In the centre body of a quadcopter, two plates are drawn together by pillars so that they pinch the arms between them. One pillar at each arm also anchors a rubber ring that carries the floating flight controller. Design that pillar, with heights taken from the lower plate's top face.
- The arm sides beside it hold the plates 40 mm apart and must be the parts that get squeezed.
- An M3 x 8 screw enters at each end, through 2 mm of plate below and 1.5 mm above, tightened to 0.5 N·m and reopened for repairs.
- The ring's 1.5 mm cord passes round the pillar twice, its two turns centred 14.25 mm up and 3 mm apart, as the stretched ring hooks over the edge of the controller's 1.5 mm plate. They must not creep along the pillar.
- It works outdoors in the wet.
- 8,000 are needed a year.

To squeeze the arms, the pillar has to be shorter than the 40 mm beside it. At 39.9 mm the plates spring down by 0.1 mm; the length is held to ±0.05 mm.

It is turned from 5 mm 6061 bar, which takes M3 threads that survive reopening, and anodised against the wet. The screws reach 6 and 6.5 mm in, so each end is threaded 8 mm deep and drilled 10.5 mm.

The groove is 4.5 mm wide, just the span of two turns of cord at 3 mm spacing, so they can't wander outward. The 1.5 mm between them is kept by the controller's plate, which holds the ring's strands apart, and by the ring's pull, which keeps the turns in line with the strands. The groove is cut down to 3.5 mm diameter, 0.75 mm deep, half the cord.

Its lower edge lies about 12 mm up, above the end of the drilled hole. The neck is therefore solid. A 2.5 mm hole right through would leave a wall of only 0.5 mm there.

CAD program (build123d, mm):

```python
"""Ring post. The middle post of each arm; its groove keeps the rubber ring at its height"""

from build123d import *

HEIGHT = 221
BAY = 40
SHEET = 1.5
BAY_TOP = HEIGHT - SHEET
BAY_FLOOR = BAY_TOP - BAY
M3 = 3
POST_D, POST_CHAMFER, POST_MOUTH, TAP_DRILL = 5, 0.2, 3.2, 2.5
POST_THREAD = 8
POST_DRILLED = 10.5
NIP = 0.1
POST_L = BAY - NIP
POST_Z = BAY_FLOOR + NIP / 2
DAMPER_Z = 193
CORD = 1.5
RING_Z = DAMPER_Z + SHEET / 2
RING_GROOVE_D, RING_GROOVE_W = POST_D - CORD, SHEET + 2 * CORD
STANDING = (Align.CENTER, Align.CENTER, Align.MIN)


def make_post():
    with BuildPart() as post:
        Cylinder(POST_D / 2, POST_L, align=STANDING)
        chamfer(post.edges().filter_by(GeomType.CIRCLE), POST_CHAMFER)
        with Locations(Pos(0, 0, POST_L), Rot(180, 0, 0)):
            Hole(TAP_DRILL / 2, POST_DRILLED)
            CounterSinkHole(M3 / 2, POST_MOUTH / 2, POST_THREAD, 90)
    return post.part


with BuildPart() as post:
    add(make_post())
    with BuildSketch(Plane.XZ):
        with Locations((RING_GROOVE_D / 2, RING_Z - POST_Z)):
            Rectangle(POST_D, RING_GROOVE_W, align=(Align.MIN, Align.CENTER))
    revolve(axis=Axis.Z, mode=Mode.SUBTRACT)

result = post.part
```
